This part joins two hip joints of a 50 kg walking robot: leg roll above and leg yaw below. The origin is the middle of the roll axis, which runs fore and aft. Front and rear are given for the left leg; the right leg takes the same part, turned half round.

- Roll drive on that axis: 90 diameter, 62 long, output face 35 behind the origin. Four M5 and two 5 mm dowels on a 79 circle at its rear. Its harness leaves downward.
- Support bearing, 50 by 62 by 6, at the front on the same axis.
- The hip's fork surrounds the part, with a hollow of 102 diameter. Its cheeks reach 56 from the roll axis; their inner faces lie 35 in front of the origin and 34.5 behind it. A spot face of 51.4 in the rear one, 0.5 deep, meets the drive's output.
- Yaw sleeve below: upright axis 13 outboard, bore 96, outside 103, top edge at 61 below, eight radial M4 holes at 69 below.
- A cable socket, 20 by 12 by 22, hangs inside the sleeve's top on one M3 screw.
- 70 N m lasting and 160 peak about the roll axis, and as much about the yaw axis; rain; 200 a year.

Two round seats at right angles, with a cable way between them, make a shape that is awkward to mill from solid. I cast it in A356-T6 by lost wax and machine only the seats.

The upper end is a drum of 100 by 68, which turns in the fork with 1 mm to spare around it and in front, but only 0.5 behind. On its way in it has 0.5 in all, as the drive's output stands 1 out of it and has to pass the rear cheek. All these faces are as cast, so those of drum and neck are skimmed where they stand more than 61 behind the drive's seat or 7 in front of it. The drive enters from behind into a 90.1 bore, leaving a wall of 5, and stands on a 7 mm floor. The other side of that floor holds the support bearing, so both seats share one axis.

Below, a spigot of 95.84 by 15 enters the sleeve against a shoulder. Its wall is 8.4, for the eight M4 threads. A neck with a 60 by 51.5 opening joins drum and spigot. The harness drops through it, and its core leaves downward. At 160 N m the neck sees only a few MPa, so casting and threads set its walls.

CAD program (build123d, mm):

```python
"""Roll housing."""

import math
from collections import namedtuple
from functools import cache
from build123d import *

HIP_Z = 806  # hip pitch axis
ROLL_X, ROLL_DROP = 139, 43  # hip roll axis
LEG_X = 152  # hip yaw axis
YAW_Z = 618  # output face of the hip yaw drive
STOCK = 1  # on cast faces that are machined
PLAY = 0.16
SNUG = 0.01
CLAMP = 0.2  # stays open between two pieces that clamp a bearing ring
LEAD = 0.5  # lead-in chamfers
SEAM = 1  # between links that turn on each other
PITCH = {2: 0.4, 2.5: 0.45, 3: 0.5, 4: 0.7, 5: 0.8, 6: 1}
CLEARANCE = {2: 2.4, 2.5: 2.9, 3: 3.4, 4: 4.5, 5: 5.5, 6: 6.6}
COUNTERBORE = {2: 4.5, 2.5: 5, 3: 6.5, 4: 8, 5: 10, 6: 11}
HEADS = {  # across, high
    "ISO4762": {2: (3.8, 2), 2.5: (4.5, 2.5), 3: (5.5, 3), 4: (7, 4), 5: (8.5, 5), 6: (10, 6)},
    "ISO7380": {3: (5.7, 1.65), 4: (7.6, 2.2), 5: (9.5, 2.75), 6: (10.5, 3.3)},
    "ISO10642": {d: (2.24 * d, 0.62 * d) for d in PITCH},
}
CAP, BUTTON, SUNK = HEADS
SINK_RIM = 1  # a countersink runs on so far above its screw's head
X, Y, Z = Vector(1, 0, 0), Vector(0, 1, 0), Vector(0, 0, 1)
ADD, CUT, KEEP = Mode.ADD, Mode.SUBTRACT, Mode.INTERSECT
ORIGIN, OVER = Location(), Rot(0, 180, 0)


def aim(at, way, across=None):
    """A place at a point, with its z along way and its x along across."""
    return Plane(Vector(at), x_dir=across, z_dir=Vector(way)).location


def polar(r, angle, z=0):
    return Vector(r * math.cos(math.radians(angle)), r * math.sin(math.radians(angle)), z)


def circle_of(count, d, first=0, z=0):
    return [Location(polar(d / 2, first + 360 * k / count, z)) for k in range(count)]


def outline(plane, points):
    """A sketch through corners (u, v) or (u, v, radius)."""
    corners = [Vector(*p[:2]) for p in points]
    runs = []
    for k, (p, here) in enumerate(zip(points, corners)):
        back, on = (corners[k - 1] - here).normalized(), (corners[(k + 1) % len(points)] - here).normalized()
        if len(p) < 3 or not p[2]:
            runs.append([here])
            continue
        half = math.radians(back.get_angle(on)) / 2
        reach, rise = p[2] / math.tan(half), p[2] / math.sin(half) - p[2]
        runs.append([here + back * reach, here + (back + on).normalized() * rise, here + on * reach])
    edges = []
    for run, following in zip(runs, runs[1:] + runs[:1]):
        if len(run) == 3:
            edges.append(Edge.make_three_point_arc(*run))
        if (following[0] - run[-1]).length > 1e-5:
            edges.append(Edge.make_line(run[-1], following[0]))
    return Face(Wire(edges)).moved(plane.location)


def oblong(u0, u1, v0, v1, r=0):
    return [(u0, v0, r), (u1, v0, r), (u1, v1, r), (u0, v1, r)]


ALONG_Y = Plane.XZ
ALONG_Z = Plane.XY


def pad(plane, points, start, end, mode=ADD):
    """Extrudes an outline between two values of the coordinate that its plane leaves out."""
    way = Y if plane is ALONG_Y else plane.z_dir
    return extrude(outline(plane, points).moved(Location(way * start)), end - start, dir=way, mode=mode)


def spin(profile, place=ORIGIN, mode=ADD):
    """Revolves a profile of (radius, z) about the z of a place."""
    return revolve(outline(Plane.XZ, profile).moved(place), Axis(place), mode=mode)


def post(d, start, end, place=ORIGIN, mode=ADD):
    return spin(oblong(0, d / 2, start, end), place, mode)


Cut = namedtuple("Cut", "kind place size top bottom island", defaults=[0])
Screws = namedtuple("Screws", "standard d length grip places")
Casting = namedtuple("Casting", "form cores parting cuts")


def shifted(place, screws):
    return screws._replace(places=[place * p for p in screws.places])


def passed(screws, sunk=0, beyond=0.5):
    """Clearance holes, countersunk, or counterbored from so far above the head's seat."""
    d, deep = screws.d, -screws.grip - beyond
    holes = [Cut("sink" if screws.standard == SUNK else "drill", p, CLEARANCE[d], 0, deep) for p in screws.places]
    wide, floor = (round(HEADS[SUNK][d][0] + 2 * SINK_RIM), SINK_RIM - 0.1) if screws.standard == SUNK else (COUNTERBORE[d], 0)
    return [Cut("mill", p, wide, sunk, floor) for p in screws.places if sunk] + holes


def tapped(screws, through=0):
    """Tapped holes that run on past the screws' tips, or right through a wall of that thickness."""
    bottom = -screws.grip - through if through else -screws.length - 1.5 * PITCH[screws.d]
    return [Cut("tap", p, screws.d, -screws.grip, bottom) for p in screws.places]


def drilled_to(cut):
    """Where the full diameter of a tap drill or a reamer's drill ends."""
    return cut.bottom - (2.2 * PITCH[cut.size] if cut.kind == "tap" else 0.8)


def tool_room(cut):
    """What a cut takes away."""
    if cut.kind == "face":
        return Solid.make_box(900, 900, cut.top - cut.bottom, Plane((-450, -450, cut.bottom))).moved(cut.place)
    if cut.kind == "pocket":
        return Solid.extrude(outline(Plane.XY.offset(cut.bottom), cut.size), Z * (cut.top - cut.bottom)).moved(cut.place)
    if cut.kind == "window":
        (u0, v0, r), _, (u1, v1, _), _ = cut.size
        rims = [outline(Plane.XY.offset(z), oblong(u0 - k, u1 + k, v0 - k, v1 + k, r + k)).outer_wire() for z, k in ((cut.bottom, 0), (cut.top - 2 * LEAD, 0), (cut.top + 0.1, 2 * LEAD + 0.1))]
        return Solid.make_loft(rims, True).moved(cut.place)
    r, top, bottom = cut.size / 2, cut.top, cut.bottom
    profile = [(cut.island / 2, bottom), (r, bottom), (r, top), (cut.island / 2, top)]
    if cut.kind == "tap":
        core = r - PITCH[cut.size] / 2
        profile = [(0, drilled_to(cut) - 0.36 * core), (core, drilled_to(cut)), (core, bottom), (r, bottom), (r, top + 0.3), (0, top + 0.3)]
    elif cut.kind == "ream":
        profile = [(0, drilled_to(cut) - 0.36 * r), (r - 0.1, drilled_to(cut)), (r - 0.1, bottom), (r, bottom), (r, top + 0.3), (0, top + 0.3)]
    elif cut.kind == "sink":
        head = HEADS[SUNK][next(d for d in CLEARANCE if CLEARANCE[d] == cut.size)][0] / 2
        profile = [(0, bottom), (r, bottom), (r, top - head + r), (head + SINK_RIM, top + SINK_RIM), (0, top + SINK_RIM)]
    elif cut.kind == "bore":
        profile = [(0, bottom), (r, bottom), (r, top - LEAD), (r + LEAD + 0.1, top + 0.1), (0, top + 0.1)]
    return Solid.revolve(outline(Plane.XZ, profile), 360, Axis.Z).moved(cut.place)


def machine(cuts):
    """Takes the cuts off the part that is being built, the large ones first."""
    for kinds in (("face",), ("pocket",), ("mill",), ("bore", "window"), ("drill", "sink"), ("tap", "ream")):
        if rooms := [tool_room(cut) for cut in cuts if cut.kind in kinds]:
            add(rooms, mode=CUT)


def cast(casting):
    """Starts a part as a casting, and machines it."""
    add(casting.form)
    for core, _ in casting.cores:
        add(core, mode=CUT)
    machine(casting.cuts)


def solid(feature, *sizes):
    """One feature as a body of its own."""
    with BuildPart() as part:
        feature(*sizes)
    return part.part


def radial(place, r, z, angles):
    """Places on a cylinder, looking outward."""
    return [place * aim(polar(r, a, z), polar(1, a), Z) for a in angles]


Drive = namedtuple("Drive", "name d rollers seal gear stack stator_bore balls hub tube pilot recess board face out_screw out_count out_circle "
                            "mount_screw mount_circle mount_angle notch horn cable lead ratio rated peak speed")
LARGE = Drive("large", 90, (60, 76, 8), (64, 76), 16, 17, 52, (17, 26), 26, 14, (17, 5), 68, 66, 51, 5, 6, 40, 5, 79, 45, 14, (8, 18.5), 6, 5, 55, 70, 160, 530)
SEAL_WIDTH = 4
CUP_FLOOR = 7
BOARD_ROOM = 6
COVER_THICK = 2
PAD_THICK, BOARD_THICK = 0.5, 1.6
CARRIER_SPIGOT = 3
Stations = namedtuple("Stations", "flange bearing gear motor floor board rim rear")  # the z of each one's rear face


def stations(size):
    bearing = -SEAM - SEAL_WIDTH - 1 - size.rollers[2]
    motor = bearing - size.gear - size.stack
    floor = motor - CUP_FLOOR
    return Stations(bearing + CARRIER_SPIGOT + CLAMP, bearing, bearing - size.gear, motor, floor, floor - PAD_THICK - BOARD_THICK, floor - BOARD_ROOM, floor - BOARD_ROOM - COVER_THICK)


def mount_screws(size, grip, standard=SUNK):
    a, z = size.mount_angle, stations(size).rear - grip
    places = [aim(polar(size.mount_circle / 2, t, z), -Z, X) for t in (a, 180 - a, 180 + a, -a)]
    return Screws(standard, size.mount_screw, 2 * math.floor((grip + COVER_THICK + 8) / 2), grip + COVER_THICK, places)


def cup_pins(size):
    """On the drive's rear face, looking into the drive."""
    return circle_of(2, size.mount_circle, 90, stations(size).rear)


def floor_holes(size, grip, standard=SUNK, drive=ORIGIN):
    """Right through the floor that a drive stands on, from outside: for its screws and its dowels."""
    screws = shifted(drive, mount_screws(size, grip, standard))._replace(grip=grip)
    return [*passed(screws), *(Cut("ream", drive * p * OVER, size.mount_screw, grip, -0.5) for p in cup_pins(size))]


Plug = namedtuple("Plug", "name wide thick nose grip back amps")  # back: of its socket, behind the nose; amps: lasting, and twice that for a minute
MEDIUM_PLUG = Plug("medium", 20, 12, 12, 16, 10, 30)
Socket = namedtuple("Socket", "name plugs long screws spigot", defaults=[None, 0])


def single_socket(name, plug, screw=None, spigot=0):
    """It lies on a broad side under one screw (standard, d, length), or stands with its spigot in the bore of a hub."""
    long = plug.nose + plug.back
    return Socket(name, [plug], long, screw and Screws(*screw, plug.thick, [aim((plug.wide / 2 - 3, -plug.thick / 2, plug.back / 2 - long), -Y, X)]), spigot)


YAW_SOCKET = single_socket("Yaw socket", MEDIUM_PLUG, (BUTTON, 3, 16))
Fork = namedtuple("Fork", "size gap web seat recess cap screws support")
SUPPORTS = {"6710": (50, 62, 6), "6707": (35, 44, 5)}
LEG_FORK = Fork(LARGE, 35, 6, 50, 62, (77, 77), 8, "6710")
DRUM_FLOOR = 7


def support_seat(fork, place):
    """In the floor of a drum; the place looks out of that floor."""
    face, (_, d, wide) = fork.gap - SEAM, SUPPORTS[fork.support]
    return [Cut("bore", place, d - SNUG, face, face - wide), Cut("mill", place, d - 3, face, -stations(fork.size).rear - fork.gap - 1.5)]


ROLL_DRUM = 100
YAW_OFFSET = LEG_X - ROLL_X
YAW_DRIVE = aim((YAW_OFFSET, 0, YAW_Z - HIP_Z + ROLL_DROP), -Z, -X)
SLEEVE_D, SLEEVE_BORE, SLEEVE_TOP, SPIGOT = 103, 96, -84, 15  # z as for the yaw drive
DRUM_AXIS = aim((0, 0, 0), Y, -Z)
SLEEVE_SCREWS = Screws(SUNK, 4, 10, 3.3, radial(ORIGIN, SLEEVE_D / 2 - 0.2, -76, range(0, 360, 45)))
NECK_ROOF = YAW_DRIVE.position.Z - SLEEVE_TOP - 1.5  # the yaw drive's socket hangs under it
YAW_SOCKET_AT = aim((YAW_OFFSET + 3, 22, NECK_ROOF - MEDIUM_PLUG.thick / 2), X, Y)


def drum_cuts(fork, axis, standard=SUNK):
    """The seat of a drive in a drum, its screws, its dowels and its support bearing."""
    drive = axis * Pos(0, 0, fork.gap)
    return [Cut("bore", drive, fork.size.d + 0.1, -SEAM, stations(fork.size).rear), *floor_holes(fork.size, DRUM_FLOOR, standard, drive), *support_seat(fork, axis * OVER)]


def drum_core(fork, axis):
    return solid(post, fork.size.d - 2 * STOCK, fork.gap + stations(fork.size).rear + STOCK, 120, axis)


@cache
def roll_housing_casting():
    half, top = LEG_FORK.gap - SEAM, YAW_DRIVE.position.Z - SLEEVE_TOP
    leg = Pos(YAW_OFFSET, 0)
    with BuildPart() as form:
        post(SLEEVE_D, top + 4, -20, leg)
        pad(ALONG_Y, [(-60, -70), (80, -70), (66, -53), (40, -25), (-60, -25)], -half, half, KEEP)
        spin([(0, -half), (47, -half), (ROLL_DRUM / 2, 3 - half), (ROLL_DRUM / 2, half - 1), (49, half), (0, half)], DRUM_AXIS)
        post(SLEEVE_D, top - STOCK, top + 4, leg)
        post(SLEEVE_BORE + 2 * STOCK, top - SPIGOT - STOCK, top, leg)
    with BuildPart() as neck:
        pad(ALONG_Z, oblong(-20, 40, -26.5, 25, 14), -70, -30)
        post(79, -120, NECK_ROOF, leg)
    spigot = YAW_DRIVE * Pos(0, 0, SLEEVE_TOP)
    cuts = [*drum_cuts(LEG_FORK, DRUM_AXIS), Cut("face", spigot, 0, SPIGOT + 5, SPIGOT), Cut("mill", spigot, SLEEVE_D + 8, SPIGOT + 1, 0, SLEEVE_BORE - PLAY), *tapped(shifted(YAW_DRIVE, SLEEVE_SCREWS), 8.5),
            *tapped(shifted(YAW_SOCKET_AT, YAW_SOCKET.screws))]
    return Casting(form.part, [(drum_core(LEG_FORK, DRUM_AXIS), Y), (neck.part, -Z)], Plane((0, 0, 0), z_dir=Y), cuts)


casting = roll_housing_casting()

with BuildPart() as part:
    cast(casting)

result = part.part
```
